- Pivot for a suspension arm that rocks 3.5° each way under a transport robot, all day.
- Datum: the inner face of the robot's side wall; distances run outward along the pin, mm.
- Side wall: 0 to 12.7, reamed 20 H7, with two M5 threads 16 either side of the axis.
- The arm's boss runs from 14.7 to 94.7, with a PTFE-lined bush of 20 bore, 15 long, in each end.
- An outer lug, 96.7 to 109.4, is reamed 20 H7 in line with the wall.
- The pin goes in from the inner face and must not turn or creep out.
- Load: 3 kN across the pin in an emergency stop, possibly all on one bush.
- 400 a year.

Held at both ends, the pin is lightly stressed. If one bush took all 3 kN, about 16 mm from the lug's middle, the bending is 3,000 N × 16 × 81 / 97 = 40 Nm, or 51 MPa in a 20 mm shank. Wear and fit therefore decide the design.

It is turned from C45 bar. The shank is induction-hardened and ground to 19.96, a hard smooth surface for the lined bushes and a sliding fit in the reamed seats.

The shank is 109 long, so it fills the outer lug without standing proud. A 1 mm chamfer leads it through the bushes.

A flange, 44 across and 5 thick, seats on the wall's inner face. Two 5.5 holes take the M5 screws, which stop the pin from turning and from creeping out. Under the flange a 3 mm relief gives the grinding wheel room to run out and lets the flange sit flat; its root has a 0.8 radius.

The model, in build123d:

```python
"""Rocker pin. It goes from inside through wall, boss and lug.
The flange seats on the wall's inner face at z = 0; the shank points to -z, so the brief's outward distances are negative here."""

import math
from build123d import *

T_WALL = 12.7
CLEAR = {3: 3.4, 4: 4.5, 5: 5.5, 6: 6.6, 8: 9, 10: 11, 12: 13}
BOTH = (-1, 1)
WALL_Y = 140
BOSS_L = 80
RELIEF = 3
RELIEF_FLAT = 1.2
ROOT_R = 0.8
PIN_D = 20
PIN_PLAY = 0.04
PIN_FLANGE = 44
PIN_FLANGE_T = 5
PIN_PITCH = 32
BUSH_FLANGE = 1.5
END_PLAY = 0.5
PIVOT_GAP = BUSH_FLANGE + END_PLAY
BOSS_Y = WALL_Y + T_WALL + PIVOT_GAP
LUG_Y = BOSS_Y + BOSS_L + PIVOT_GAP
ROCKER_PIN_L = math.floor(LUG_Y + T_WALL - WALL_Y)
HIGH = (Align.CENTER, Align.CENTER, Align.MAX)


def rounded(corners):
    """A face through corners (x, y) or (x, y, radius)."""
    points, spans = [Vector(c[0], c[1]) for c in corners], []
    for k, corner in enumerate(corners):
        p, r = points[k], corner[2] if len(corner) > 2 else 0
        a, b = (points[k - 1] - p).normalized(), (points[(k + 1) % len(points)] - p).normalized()
        half = math.acos(max(-1, min(1, a.dot(b)))) / 2
        spans.append((p + a * (r / math.tan(half)), p + (a + b).normalized() * (r / math.sin(half) - r), p + b * (r / math.tan(half))) if r else (p,))
    edges = []
    for here, after in zip(spans, spans[1:] + spans[:1]):
        edges += [Edge.make_three_point_arc(*here)] if len(here) == 3 else []
        edges += [Edge.make_line(here[-1], after[0])] if (after[0] - here[-1]).length > 1e-6 else []
    face = Face(Wire(edges))
    return face if face.normal_at().Z > 0 else -face


def drill(places, d, depth):
    """Holes that go in along -z of each place."""
    with Locations(*places):
        Cylinder(d / 2, depth, align=HIGH, mode=Mode.SUBTRACT)


def on_top(spots, z):
    return [Pos(x, y, z) for x, y in spots]


PIN_HOLES = [(s * PIN_PITCH / 2, 0) for s in BOTH]
length = ROCKER_PIN_L

r = (PIN_D - PIN_PLAY) / 2
with BuildPart() as pin:
    with BuildSketch(Plane.XZ):
        add(rounded([(0, -length), (r - 1, -length), (r, 1 - length), (r, -RELIEF), (r - ROOT_R, -RELIEF_FLAT), (r - ROOT_R, 0, ROOT_R), (PIN_FLANGE / 2, 0), (PIN_FLANGE / 2, PIN_FLANGE_T - 0.5), (PIN_FLANGE / 2 - 0.5, PIN_FLANGE_T), (0, PIN_FLANGE_T)]))
    revolve(axis=Axis.Z)
    drill(on_top(PIN_HOLES, PIN_FLANGE_T), CLEAR[5], PIN_FLANGE_T)

result = pin.part
```
